The back of a robot's torso needs a cover that visitors see and may lean on, 200 a year, which comes off for service without the side covers. Heights are from the floor and depths back from the frame's rear plate, in mm: the plate's side edges, 66 from the centre, have M3 threads 4 ahead of its rear face, at heights 1030 and 1150. The upper two screws also hold the side covers, whose bosses reach in to 69.1 from the centre. The cover carries four 40 mm fans, 80 to each side at 1190 and 1268, with rear faces 44 back; three 16 mm buttons at 1145, 1180 and 1215, 56 back; a 16 mm stop button with a 44 mm guard ring, at 1362, 24 back, facing 48° upward; and a 104 × 12 light bar at 1058. It meets the chest cover 78 ahead of the plate's rear face. Centred on that line, it must clear a 96 mm neck opening and two 14 mm lifting posts, 107 to each side; and it must let the fans breathe.

A curved shell this large, with wells, bosses and vents, comes out of one mould in a single shot. PC-ABS V0 is tough and flame-retardant. The wall is 3 mm, and most faces along the draw have 0.7° of draft.

The shell leaves the mould rearward, so buttons, light bar and vents open that way. The three buttons sit in a sunken slot, and the stop button in an oval well whose lower side runs out level, so that it draws too. The stop button's hole, at 48°, and the holes in the four side lugs cross the draw. Drilling them in a jig saves slides in the mould.

Each fan has two bosses for tapping screws, on a diagonal. The vents are honeycomb cells, largest at the fans and smaller away from them. The lugs are 2.8 mm thick at their tips and lie outside the plate's edges. Their draft thickens them to 4.2 mm (lower) and 4.5 mm (upper) where they join the 3 mm wall, so each leaves a sink mark on the face that visitors see. A root of 1.8 mm would hardly sink, but the same draft would then leave tips of 0.4 mm (lower) and 0.1 mm (upper), too thin for a screw. So the four spots are levelled with a filler for plastics and rubbed flush before the shell gets its silver paint.

CAD program (build123d, mm):

```python
"""Back shell: the rear half of the torso's silver band, whose front half is the chest cover.
z is the height from the floor and y runs forward; the frame's rear plate, a spine plate, has its rear face at y = -30."""

import functools
import math
from collections import defaultdict
from build123d import *

NECK_Y = 48
CLEAR = {2: 2.4, 2.5: 2.9, 3: 3.4, 4: 4.5, 5: 5.5, 6: 6.6, 8: 9}
TAPPER_PILOT = 2.3
PLATE_T = 8
SPINE_Y = (-30, 98)
SPINE_X = 66
POSTS_Z = (1030, 1150)
EYE_X = 107
EYE_POST_D = 14
SKIN, GAP, DRAFT = 3, 0.3, 0.7  # wall, seam and degrees of draft
WELL_FILLET = SKIN / 2
TORSO = ((986, 84, -74, 132, 4.5), (1000, 94, -81, 138, 4.5), (1030, 103, -85, 144, 4.5), (1085, 116, -91, 152, 4.5), (1155, 131, -96, 161, 4.2), (1215, 141, -96, 166, 4),
         (1290, 147, -93, 164, 3.6), (1330, 144, -87, 158, 3.4), (1356, 139, -77, 148, 3.2), (1378, 128, -57, 132, 3), (1393, 108, -24, 118, 2.6), (1401, 74, -6, 102, 2.3),
         (1404, 42, 12, 84, 2))
SEAM = ((1, 1016, 19), (65, 1020, 19), (56, 1167, 61), (66, 1226, 61), (113, 1420, 11))  # edge of the silver band: x, z, radius
SEAM_STRAIGHT = 40  # so far from the split, over the shoulders, the seam has no draft and the parting crosses it aslant
SPLIT_Y = NECK_Y
NECK_HOLE = 96
BUTTONS_Z, BUTTON_Y, BUTTON_SLOT = (1215, 1180, 1145), -86, (34, 124, 1186)
LIGHT_BAR = (104, 12)
LIGHT_Z = 1058
STOP_AT, STOP_TILT, STOP_WELL, PANEL_HOLE = (0, -54, 1362), 48, (72, 48), 16.2
NAPE, NAPE_H = ((58, 1354, 26), (96, 1384, 4)), 0.8  # a raised field round the stop button: x, z, radius
FAN_X, FANS_Z, FAN_Y, FAN_HOLES = 80, (1268, 1190), -74, 32
VENT_PITCH, VENT_ROWS, VENT_R, VENT_CELLS = 9, 10, 19, ((16, 3.6), (28, 2.4), (60, 1.7))  # rows from fan to fan; the cells fade: distance from a fan, size
X = Vector(1, 0, 0)
Y = Vector(0, 1, 0)
UP = (Align.CENTER, Align.CENTER, Align.MIN)
CUT = Mode.SUBTRACT


def polar(radius, angle):
    return radius * math.cos(math.radians(angle)), radius * math.sin(math.radians(angle))


def frame(origin, z_dir, x_dir):
    return Plane(origin=origin, x_dir=x_dir, z_dir=z_dir)


def belt(*circles):
    """The outline of a belt laid anticlockwise round circles (x, y, r): a negative r is a hollow, 0 a corner."""
    runs = []
    for (x0, y0, r0), (x1, y1, r1) in zip(circles, circles[1:] + circles[:1]):
        turn = math.atan2(y1 - y0, x1 - x0) - math.acos((r0 - r1) / math.hypot(x1 - x0, y1 - y0))
        out = Vector(math.cos(turn), math.sin(turn))
        runs.append((Vector(x0, y0) + out * r0, Vector(x1, y1) + out * r1))
    edges = []
    for (a, b), (c, _) in zip(runs, runs[1:] + runs[:1]):
        edges.append(Edge.make_line(a, b))
        if (c - b).length > 1e-4:
            edges.append(Edge.make_tangent_arc(b, (b - a).normalized(), c))
    return Face(Wire(edges))


def oblong(x0, x1, y0, y1, r=0):
    return belt((x0 + r, y0 + r, r), (x1 - r, y0 + r, r), (x1 - r, y1 - r, r), (x0 + r, y1 - r, r))


def pins(plane, points, d, low, high, mode=Mode.ADD):
    with Locations(plane.offset(low)), Locations(*points):
        Cylinder(d / 2, high - low, align=UP, mode=mode)


def ring_at(z, half, y0, y1, n, count=32):
    """A superellipse at height z; n is 2 for an ellipse and 5 for a box with round corners."""
    points = []
    for k in range(count):
        c, s = polar(1, 90 + 360 * (k + 0.5) / count)
        scale_by = (abs(c) ** n + abs(s) ** n) ** (-1 / n)
        points.append((half * c * scale_by, (y0 + y1) / 2 + (y1 - y0) / 2 * s * scale_by, z))
    return Wire([Edge.make_spline(points, periodic=True, parameters=list(range(count + 1)))])


def even(rows, count):
    """Rows at even steps, on curves that pass through the given ones and never overshoot them."""
    steps = [math.hypot(b[0] - a[0], max(abs(v - u) for u, v in zip(a[1:4], b[1:4]))) for a, b in zip(rows, rows[1:])]
    rates = [[(v - u) / h for u, v in zip(a, b)] for a, b, h in zip(rows, rows[1:], steps)]
    slopes = [rates[0], *([2 * p * q / (p + q) if p * q > 0 else 0 for p, q in zip(a, b)] for a, b in zip(rates, rates[1:])), rates[-1]]
    out = []
    for i in range(count):
        s, k = i * sum(steps) / (count - 1), 0
        while k < len(steps) - 1 and s > steps[k]:
            s, k = s - steps[k], k + 1
        t, h = s / steps[k], steps[k]
        out.append([(1 + 2 * t) * (1 - t) ** 2 * a + t * (1 - t) ** 2 * h * p + t * t * (3 - 2 * t) * b + t * t * (t - 1) * h * q for a, b, p, q in zip(rows[k], rows[k + 1], slopes[k], slopes[k + 1])])
    return out


@functools.cache
def lofted(rows, wall=0.0, closed=False):
    """The body through the rows or, with a wall, the room inside it: open below, and above unless closed."""
    rows = even(rows, max(6, round(1.6 * len(rows))))
    if wall:
        inner = []
        for k, (z, half, y0, y1, n) in enumerate(rows):
            a, b = rows[max(k - 1, 0)], rows[min(k + 1, len(rows) - 1)]
            lean = math.atan2(b[1] - a[1] + (b[3] - b[2] - a[3] + a[2]) / 2, 2 * (b[0] - a[0]))
            side = wall * math.cos(lean)
            inner.append([z + wall * math.sin(lean), half - side, y0 + side, y1 - side, n])
        inner[0][0] = rows[0][0] - 1
        inner[-1][0] = rows[-1][0] + (-wall if closed else 1)
        rows = inner
    return Solid.make_loft([ring_at(*row) for row in rows])


def within(rows, wall, *solids):
    """Adds bosses and posts, trimmed in the middle of the wall."""
    for solid in solids:
        add(solid & lofted(rows, wall / 2, True))


def rod(plane, point, d, low, high):
    return Solid.make_cylinder(d / 2, high - low, Plane(plane.from_local_coords((*point, low)), z_dir=plane.z_dir))


def both_sides(circles, grow):
    """An outline seen from behind, from its right half."""
    half = [(x, z, r + grow) for x, z, r in circles]
    return belt(*half, *((-x, z, r) for x, z, r in reversed(half)))


def drafted(plane, sketch, start, end, way=1, draft=DRAFT):
    """A prism of sketch(grow) that widens (1) or narrows (-1) by the draft from one height to the other."""
    grow = way * abs(end - start) * math.tan(math.radians(draft))
    return Solid.make_loft([(plane.offset(z) * sketch(g)).outer_wire() for z, g in ((start, 0), (end, grow))], ruled=True)


def peg(plane, point, d, start, end):
    """A pin or boss that widens by the draft from one height to the other."""
    length = abs(end - start)
    return Solid.make_cone(d / 2, d / 2 + length * math.tan(math.radians(DRAFT)), length, Plane(plane.from_local_coords((*point, start)), z_dir=plane.z_dir * (end - start)))


def cut(*solids):
    add(solids, mode=CUT)


REAR = Plane.XZ  # x to the right, y up, z rearward
STOP_PLANE = frame(STOP_AT, (0, -math.cos(math.radians(STOP_TILT)), math.sin(math.radians(STOP_TILT))), X)
POST_T = 2.8  # the lugs' tips; the sink marks outside their thicker roots are filled and rubbed flush before painting


def silver_room(way, gap=0.0):
    """What the silver band takes of the torso, behind the split (1) or before it (-1)."""
    section = lambda h: REAR.offset(way * h - SPLIT_Y) * both_sides(SEAM, gap - max(h, SEAM_STRAIGHT) * math.tan(math.radians(DRAFT)))
    return Solid.make_loft([section(h).outer_wire() for h in (0 if gap else GAP / 2, SEAM_STRAIGHT, 190)], ruled=True)


def roof_holes():
    return [rod(Plane.XY, (x, NECK_Y), d, 1370, 1440) for x, d in ((0, NECK_HOLE), (-EYE_X, EYE_POST_D + 3), (EYE_X, EYE_POST_D + 3))]


def lug_holes(way):
    """x of the outer face, y and z of each screw that holds a silver shell to its spine plate."""
    return [(side * (SPINE_X + POST_T + 0.2), SPINE_Y[way < 0] + PLATE_T / 2, z) for side in (-1, 1) for z in POSTS_Z]


def silver_shell(way, room):
    add(lofted(TORSO))
    cut(room)
    add(silver_room(way), mode=Mode.INTERSECT)
    cut(*roof_holes())
    for x, y, z in lug_holes(way):
        middle = math.copysign(SPINE_X + POST_T / 2 + 0.12, x)
        within(TORSO, SKIN, drafted(REAR, lambda g: oblong(middle - POST_T / 2 - g, middle + POST_T / 2 + g, z - 7 - g, z + 7 + g), -y - 6 * way, -y + 80 * way))


def lug_drills(way):
    return [rod(frame((x, y, z), X * x, Y), (0, 0), CLEAR[3], -POST_T - 1, 0) for x, y, z in lug_holes(way)]


def fan_screws():
    return [(side * FAN_X + k * FAN_HOLES / 2, z + k * FAN_HOLES / 2) for side in (-1, 1) for z in FANS_Z for k in (-1, 1)]


def vent_cells():
    """The cells' places, by their size."""
    (high, low), cells = FANS_Z, defaultdict(list)
    for j in range(-2, VENT_ROWS + 3):
        z = low + (high - low) * j / VENT_ROWS
        for x in (VENT_PITCH * (k + j % 2 / 2) for k in range(-3, 3)):
            size = next(size for reach, size in VENT_CELLS if min(math.hypot(x, z - fan) for fan in FANS_Z) < reach)
            if math.hypot(x, max(z - high, low - z, 0)) < VENT_R:
                cells[size] += [c for c in ((x - FAN_X, z), (x + FAN_X, z)) if min(math.dist(c, p) for p in fan_screws()) > size + 3.6]
    return cells


def round_floor(well, plane, wall):
    floor = min(well.faces(), key=lambda face: face.center().dot(plane.z_dir))
    return well.fillet(WELL_FILLET + wall, floor.edges())


def button_well(wall=0):
    width, height, middle = BUTTON_SLOT
    slot = lambda g: belt(*((0, middle + way * (height - width) / 2, width / 2 + wall + g) for way in (-1, 1)))
    return round_floor(drafted(REAR, slot, -BUTTON_Y - wall, 105), REAR, wall)


def stop_well(wall=0):
    flare = 0.6  # its lower side runs out level, so that it draws with the shell
    rims = [Wire.make_ellipse(*(size / 2 + flare * h + 1.25 * wall for size in STOP_WELL), STOP_PLANE.offset(h).shift_origin(STOP_PLANE.from_local_coords((0, -flare * h - 0.25 * wall, h)))) for h in (-wall, 26)]
    return round_floor(Solid.make_loft(rims, ruled=True), STOP_PLANE, wall)


def back_room():
    """The room inside the back shell: the backs of the two wells run into its wall with a fillet."""
    room = lofted(TORSO, SKIN, True) - [button_well(SKIN), stop_well(SKIN)]
    wall = max(room.faces(), key=lambda face: face.area)
    return room.fillet(WELL_FILLET, [edge for rim in wall.inner_wires() for edge in rim.edges()])


def back_moulding():
    window = lambda g: oblong(-LIGHT_BAR[0] / 2 - g, LIGHT_BAR[0] / 2 + g, LIGHT_Z - LIGHT_BAR[1] / 2 - g, LIGHT_Z + LIGHT_BAR[1] / 2 + g, 4 + g)
    with BuildPart() as part:
        add(drafted(REAR, lambda g: both_sides(NAPE, g), -40, 100, -1) & lofted(TORSO, -NAPE_H))
        silver_shell(1, back_room())
        within(TORSO, SKIN, *(peg(REAR, p, 5.8, -FAN_Y, 100) for p in fan_screws()))
        cut(button_well(), stop_well(), drafted(REAR, window, 80, 100))
        pins(REAR, [(0, z) for z in BUTTONS_Z], PANEL_HOLE, -BUTTON_Y - SKIN, -BUTTON_Y, CUT)
        cut(*(rod(REAR, p, TAPPER_PILOT, -FAN_Y, 100) & lofted(TORSO, SKIN + 0.2, True) for p in fan_screws()))
        with BuildSketch(REAR.offset(76)):
            for size, cells in vent_cells().items():
                with Locations(*cells):
                    RegularPolygon(size - 0.15, 6, rotation=30)
        extrude(amount=24, taper=-DRAFT, mode=CUT)
    return part.part


with BuildPart() as part:
    add(back_moulding())
    cut(*lug_drills(1), rod(STOP_PLANE, (0, 0), PANEL_HOLE, -SKIN, 0))

result = part.part
```
